Once in each cycle, a pool cleaner's timer must throw a gear-carrying rocker over in one snap. A cam cocks this lever against a spring, then lets it drop.

Origin on the lever's pivot, y toward the cam, z up:
- Pivot: a 5 mm stainless steel shaft, which itself turns at about 100 rpm. The axial room there is 5.4 mm.
- Cam: axis at y = 30, lobe radius 21.5, low radius 10.5, 4.1 mm wide, turning clockwise. The lobe ends in a cliff. Cocked, the lever rests on the lobe at (16.9, 17.0).
- Spring: 10 mm outside, 8.2 mm inside, pushing up at (−20, −6) with 18 N when cocked.
- Rocker: it turns on the same shaft. When the lever drops, the rocker's striking face lies on a line 4° above the −y axis, 14 to 22 mm from the pivot, and must be thrown up to 24°. A 3 N spring on a 20 mm arm resists it.

The lever must clear the cam's rising ramp. Flooded gearbox; 100,000 a year.

The spring loads the lever all its life, so it must not creep. PBT with 30% glass is stiff enough and can be moulded in one piece.

The spring's moment is 18 × 20 = 360 N mm, which puts 360 / 24 = 15 N on the nose. The nose has a land about 1 mm long on the lobe and a steep flank behind it, so it drops cleanly at the cliff. From there the arm arches over the ramp to the hub.

The plate is 4 mm thick; the hub is 5 mm wide and 10.4 mm across, so only the hub rubs on its neighbours. The tail is 5 mm high. Where it leaves the gusset, 12 mm out, it has 18 × 8 / 16.7 = 9 MPa.

Spring and nose together press the hub on the turning shaft with about 31 N. Between the lead-ins the bore is 4.2 mm long, so it bears 31 / (5 × 4.2) = 1.5 MPa at 0.03 m/s. That is light for a plastic bearing in water, but glass fibres can score the shaft, so the wear of both is still to be tested.

The tail's flat top strikes the rocker after 4° and throws it over by 20°. Below it are a pad as wide as the spring and a 7 mm peg that centres the coil. Both halves are alike about the middle plane, where the mould parts.

The model, in build123d:

```python
"""Trip lever."""

import functools
from math import acos, cos, degrees, radians, sin, tan
from build123d import *

WALL = 2.4
DRAFT = 1
RIB_DRAFT = 0.6
PLAY = 0.2  # on the diameter of a running fit
LEAD = 0.4  # lead-in chamfers
LAND = 7.5  # the length of a long bore that is left without draft
MODULE = 1
SMALL_TEETH = 10
LARGE_TEETH = 50
LAY_Y = 2
TURBINE_Y = LAY_Y + MODULE * (SMALL_TEETH + LARGE_TEETH) / 2
SHAFT_D = 5
GEAR_ROOM_H = 32
NOSE_ARM = 24
NOSE_LAND = 3
ANVIL_R = (14, 22)
TRIP_T = 4
CAM_R = 21.5
CAM_W = 5
SPRING_PAD = -6
TRIP_SPRING_ARM = -20
SPRING_L = GEAR_ROOM_H + SPRING_PAD
TRIP_SPRING = {"outer": 10, "wire": 0.9, "active_coils": 9, "free_length": 47, "fitted_length": SPRING_L}


def polar(r, angle):
    return r * cos(radians(angle)), r * sin(radians(angle))


def corner(a, b, opposite):
    """The angle between sides a and b of a triangle."""
    return degrees(acos((a * a + b * b - opposite * opposite) / (2 * a * b)))


def lean(height, angle=DRAFT):
    return height * tan(radians(angle))


NOSE_ANGLE = corner(CAM_R, TURBINE_Y - LAY_Y, NOSE_ARM)  # seen from the cam's axis, the nose stands so far above the lever's pivot
CUT = Mode.SUBTRACT


def drafted(sketch, z0, z1, angle=DRAFT):
    """The sketch, laid at z0 and narrowing toward z1."""
    solids = [Solid.extrude(face.moved(Pos(0, 0, z0)), (0, 0, z1 - z0)) for face in sketch.faces()]
    if angle:
        neutral = Plane((0, 0, z0), z_dir=(0, 0, z1 - z0))
        solids = [s.draft([f for f in s.faces() if abs(f.normal_at().Z) < 0.5], neutral, angle) for s in solids]
    return Compound(solids)


def block(x0, x1, y0, y1, z0, z1, r=0, angle=DRAFT):
    """A box that narrows from z0 toward z1."""
    with BuildSketch() as outline:
        with Locations(((x0 + x1) / 2, (y0 + y1) / 2)):
            Rectangle(abs(x1 - x0), abs(y1 - y0))
        if r:
            fillet(outline.vertices(), r)
    return drafted(outline.sketch, z0, z1, angle)


def post(d, z0, z1, at=(0, 0), angle=RIB_DRAFT):
    """A round of diameter d at z0 that narrows toward z1; with a negative angle it widens."""
    plane = Plane((*at, z0), x_dir=(1, 0, 0), z_dir=(0, 0, z1 - z0))
    if not angle:
        return Solid.make_cylinder(d / 2, abs(z1 - z0), plane)
    return Solid.make_cone(d / 2, d / 2 - lean(abs(z1 - z0), angle), abs(z1 - z0), plane)


def mouth(d, z, way, at=(0, 0)):
    """The lead-in of a hole that runs from z along way."""
    return post(d + 2 * LEAD, z, z + way * 1.5 * LEAD, at, 45)


def waisted(sketch, z0, z1):
    """A hole of that section; if it is long, it widens from a land in its middle toward both ends."""
    if z1 - z0 < LAND + 2:
        return drafted(sketch, z0, z1, 0)
    low, high = (z0 + z1 - LAND) / 2, (z0 + z1 + LAND) / 2
    with BuildPart() as hole:
        add([drafted(sketch, low, high, 0), drafted(sketch, low, z0, -RIB_DRAFT), drafted(sketch, high, z1, -RIB_DRAFT)])
    return hole.part


def bore(d, z0, z1):
    """A bore with a lead-in at each end."""
    with BuildSketch() as section:
        Circle(d / 2)
    with BuildPart() as hole:
        add([waisted(section.sketch, z0, z1), mouth(d, z0, 1), mouth(d, z1, -1)])
    return hole.part


def on_cam(r, angle):
    """A point about the cam's axis, as seen from the lever's pivot."""
    y, z = polar(r, angle)
    return TURBINE_Y - LAY_Y + y, z


UPPER_NOSE = 180 - NOSE_ANGLE


@functools.cache
def make_trip_lever():
    """Cocked: its nose stands on the cam's lobe, and its tail clear of the rocker's striking face. Its arm arches over the ramp.
    X and Y here are the brief's y and z; Z runs along the shaft, and z = 0 is the lever's middle."""
    arm, wide = TRIP_SPRING_ARM, TRIP_SPRING["outer"]
    peg = wide - 2 * TRIP_SPRING["wire"] - 1.2
    nose = [on_cam(CAM_R + out, UPPER_NOSE + angle) for out, angle in ((4.5, 30), (3.5, 14), (0, NOSE_LAND), (0, 0), (5.5, 5), (9.5, 15), (10.5, 30))]
    with BuildPart() as lever:
        with BuildSketch():
            Polygon((3, 0), *nose, (2 - ANVIL_R[0], 0), align=None)
            Polygon((0, 0), (arm - wide / 2 + 0.5, 0), (arm - wide / 2 + 0.5, SPRING_PAD + 1), (0, SPRING_PAD + 1), align=None)
        extrude(amount=TRIP_T / 2)
        add(post(SHAFT_D + 2 * WALL + 0.6, 0, CAM_W / 2, angle=0))
        add(block(arm - wide / 2, arm + wide / 2, SPRING_PAD, SPRING_PAD + WALL, 0, wide / 2, angle=RIB_DRAFT))
        add(block(arm - peg / 2, arm + peg / 2, SPRING_PAD - 3, SPRING_PAD + 1, 0, WALL / 2, angle=0))
        mirror(about=Plane.XY)
        add(bore(SHAFT_D + PLAY, -CAM_W / 2, CAM_W / 2), mode=CUT)
    return lever.part


result = make_trip_lever()
```
